The fixed part of a quadcopter's outrunner motor stands on an arm's 3 mm thick pad, with four M3 x 6 screws from below on a 19 mm circle, and holds a wound stator and two bearings of 4 x 9 x 4 mm in line. Measured up from the pad, the lower bearing starts at 1 mm and the upper one ends at 14 mm; the stator, 25 mm across with an 11 mm bore, lies from 5.5 to 13.5 mm with coils 1.6 mm beyond each end, and a 31 mm rotor ring turns round it from 4.5 mm up with an air gap of 0.2 mm. It takes 16 N of thrust and 0.24 N m, must let cooling air in and three leads out to one side, and 800 are needed a year.

With 0.2 mm of air gap, the stator must run true to the bearings. So I turn the stator's seat and both bearing seats in one chucking, from 7075-T6, then mill the openings and threads and anodise it.

The tube is 10.96 mm outside, which leaves 0.04 mm for the stator's bond, and a 13 mm shoulder sets the stator's height. The bearing seats are 8.99 mm for a light press. Between them a 7.6 mm bore leaves a shoulder for both outer rings, and the lower one passes the thrust into the base.

The flange is 28 mm across and 3 mm thick. The 6 mm screws end flush with its top, 0.9 mm below the coils. At 0.24 N m each screw sees 0.24 / (4 x 0.0095) = 6.3 N sideways. Air gets in under the coils through the 1.5 mm gap between flange and rotor ring. Three windows lighten the flange, but don't cool, as the arm's pad covers all three. A notch of the same width leads the wires out.

CAD program (FreeCAD, mm):

```python
"""Motor base."""

import FreeCAD as App
import Part
from FreeCAD import Vector

PAD_PCD = 19
M3 = 3
BASE_D, BASE_T, BASE_EDGE = 28, 3, 0.5
BASE_WINDOW_IN, BASE_WINDOW_OUT, BASE_WINDOW_W, BASE_WINDOW_R = 7.5, 12, 6.4, 1.5
STATOR_Z = 5.5
STATOR_BORE = 11
STATOR_SEAT_D, TUBE_D, TUBE_TOP = 13, STATOR_BORE - 0.04, 14  # 0.04 for the bond line
BEARING_D = 9
BEARING_W = 4
BEARING_ZS = (1, TUBE_TOP - BEARING_W)
SEAT_PRESS = 0.01
BEARING_SEAT_D, BEARING_SHOULDER_D = BEARING_D - SEAT_PRESS, 7.6
LEAD_IN = 0.3

ORIGIN, Z_AXIS = Vector(0, 0, 0), Vector(0, 0, 1)


def turned(profile):
    """The half section (radius, z) of a round piece."""
    points = [Vector(r, 0, z) for r, z in profile]
    return Part.Face(Part.makePolygon(points + points[:1]))


def opening(x_min, x_max):
    """A cutter through the flange, with its upright edges rounded."""
    box = Part.makeBox(x_max - x_min, BASE_WINDOW_W, BASE_T, Vector(x_min, -BASE_WINDOW_W / 2, 0))
    upright = [e for e in box.Edges if abs(e.CenterOfMass.z - BASE_T / 2) < 1e-6]
    return box.makeFillet(BASE_WINDOW_R, upright)


def base_openings():
    """Three windows that lighten the flange, and a notch toward -x for the phase leads"""
    window = opening(BASE_WINDOW_IN, BASE_WINDOW_OUT)
    openings = [window.rotated(ORIGIN, Z_AXIS, angle) for angle in (-90, 0, 90)]
    openings.append(opening(BASE_WINDOW_IN - BASE_D, -BASE_WINDOW_IN) if False else opening(-BASE_WINDOW_IN - (BASE_D - 2 * BASE_WINDOW_IN), -BASE_WINDOW_IN))
    return openings


seat, shoulder, lower, upper = BEARING_SEAT_D / 2, BEARING_SHOULDER_D / 2, BEARING_ZS[0] + BEARING_W, BEARING_ZS[1]
base = turned([
    (seat + LEAD_IN, 0), (BASE_D / 2, 0), (BASE_D / 2, BASE_T - BASE_EDGE), (BASE_D / 2 - BASE_EDGE, BASE_T), (STATOR_SEAT_D / 2, BASE_T),
    (STATOR_SEAT_D / 2, STATOR_Z), (TUBE_D / 2, STATOR_Z), (TUBE_D / 2, TUBE_TOP - LEAD_IN), (TUBE_D / 2 - LEAD_IN, TUBE_TOP),
    (seat + LEAD_IN, TUBE_TOP), (seat, TUBE_TOP - LEAD_IN), (seat, upper), (shoulder, upper), (shoulder, lower), (seat, lower), (seat, LEAD_IN)]).revolve(ORIGIN, Z_AXIS, 360)
base = base.cut(base_openings())
hole = Part.makeCylinder(M3 / 2, BASE_T, Vector(PAD_PCD / 2, 0, 0))
base = base.cut([hole.rotated(ORIGIN, Z_AXIS, angle) for angle in (45, 135, 225, 315)])

result = base
Part.show(result)
```
